Design the lever that locks a console's sliding keyboard when it is right out, one on each side. Datum: its pivot, a post 4.2 mm in diameter.

- Room: 3 mm between two sheets, less a 0.8 mm washer.
- A fixed steel block has its inner face 21 mm outward. With the keyboard out, its front face is 116 mm behind the pivot. The lever must snap past it on the way out, then stop the keyboard going back, with up to 2 mm of play.
- Push on the locked keyboard: 50 N a side.
- A button 114 mm in front frees it when pushed outward, by 4.5 mm at most. It has two 3 mm pegs, 26 mm apart along the lever.
- A finger must also free it through the tray's side, 16 mm outward, at an opening 24 mm wide and 45 mm behind the pivot.
- Spring: 2.6 mm across, 13 mm long, 4.5 N. It bears on a 4.2 mm post, 84 mm in front and 5 mm outward.
- 4,000 a year, for left and right.

With 2.2 mm of height, a flat lever is the natural choice: 1.5 mm DC01 steel, laser cut and zinc plated. Being flat, it turns over to serve the other side.

The hook's face is 114 mm behind the pivot, which gives the 2 mm of play. Its tip reaches 24 mm outward, 3 mm past the block's inner face, and a ramp in front of it rides over the block. About 2 degrees of swing moves it 4.1 mm and frees it, within the button's stroke.

The block pushes on the hook outside the pivot's line, so a load turns the hook further on. At 50 N the 10 mm wide lever sees about 56 MPa beside the pivot hole.

A window holds the spring, and the end of its slot rests on the post and sets the hook's position. The button then needs 4.5 × 84 / 114 = 3.3 N to start. The side tab reaches 20.3 mm outward, so it passes the block by 0.7 mm.

The model, in FreeCAD:

```python
"""Latch."""

import FreeCAD as App
import Part
from FreeCAD import Vector

SIDES = (1, -1)                                   # behind, in front
LATCH_T = 1.5
CLEAR = {3: 3.4, 4: 4.5}                          # clearance holes
SEAT = {3: 4.2, 4: 7.1}
NECK_Y = 16
KEYBOARD_TRAVEL = 360
LOCK_PLAY = 2
LATCH_X = 190
BUTTON_Y = 146
PEG_D = 3
PEG_PITCH = 26
PIVOT_Y = 260
HOOK_X = 214
LATCH_SPRING_Y = 176
SIDE_TAB_X, SIDE_TAB_Y, SIDE_TAB_W, SPRING_POST_X = 210.3, 305, 20, 195
HOOK_Y = NECK_Y - LOCK_PLAY + KEYBOARD_TRAVEL
LATCH_SPRING = dict(wire=0.4, outer=2.6, active_coils=16, free_length=16, fitted_length=13)
LATCH_SEAT_X = SPRING_POST_X - SEAT[3] / 2 - LATCH_SPRING["fitted_length"]


def plate(x, y, length, width):
    """A rectangle of the latch's thickness, centred on x, y."""
    return Part.makeBox(length, width, LATCH_T, Vector(x - length / 2, y - width / 2, 0))


def slot(x, y, length, d):
    """A slot of the latch's thickness along X, centred on x, y."""
    r, h = d / 2, (length - d) / 2
    a, b = Vector(x - h, y - r, 0), Vector(x + h, y - r, 0)
    c, e = Vector(x + h, y + r, 0), Vector(x - h, y + r, 0)
    wire = Part.Wire([
        Part.LineSegment(a, b).toShape(),
        Part.Arc(b, Vector(x + h + r, y, 0), c).toShape(),
        Part.LineSegment(c, e).toShape(),
        Part.Arc(e, Vector(x - h - r, y, 0), a).toShape(),
    ])
    return Part.Face(wire).extrude(Vector(0, 0, LATCH_T))


# A lever about its pivot. In front: the button, and a window that holds the spring against a post. Behind: a side tab, where a finger frees it through the tray's side, and the ramped hook
button, hook, tip, pocket, tab = BUTTON_Y - PIVOT_Y, HOOK_Y - PIVOT_Y, HOOK_X - LATCH_X, LATCH_SPRING_Y - PIVOT_Y, SIDE_TAB_Y - PIVOT_Y
seat, post = LATCH_SEAT_X - LATCH_X, SPRING_POST_X + SEAT[3] / 2 - LATCH_X
points = [(-5, button - 18), (5, button - 18), (5, hook - 20), (tip - 6, hook - 16), (tip, hook - 3), (tip, hook), (-5, hook)]
outline = Part.makePolygon([Vector(x, y, 0) for x, y in points + points[:1]])
latch = Part.Face(outline).extrude(Vector(0, 0, LATCH_T))
latch = latch.multiFuse([
    plate((seat + post) / 2, pocket, post - seat + 7, 13),
    plate((SIDE_TAB_X - LATCH_X) / 2, tab, SIDE_TAB_X - LATCH_X, SIDE_TAB_W),
]).removeSplitter()
latch = latch.makeFillet(1, [e for e in latch.Edges if e.BoundBox.ZLength > LATCH_T / 2])

latch = latch.cut(plate(seat + LATCH_SPRING["fitted_length"] / 2, pocket, LATCH_SPRING["fitted_length"], 3))
latch = latch.cut(slot(post - 4, pocket, 8, SEAT[3] + 0.6))
latch = latch.cut(Part.makeCylinder(CLEAR[4] / 2, LATCH_T))
for s in SIDES:
    latch = latch.cut(Part.makeCylinder((PEG_D + 0.2) / 2, LATCH_T, Vector(0, button + s * PEG_PITCH / 2, 0)))

result = latch
Part.show(result)
```
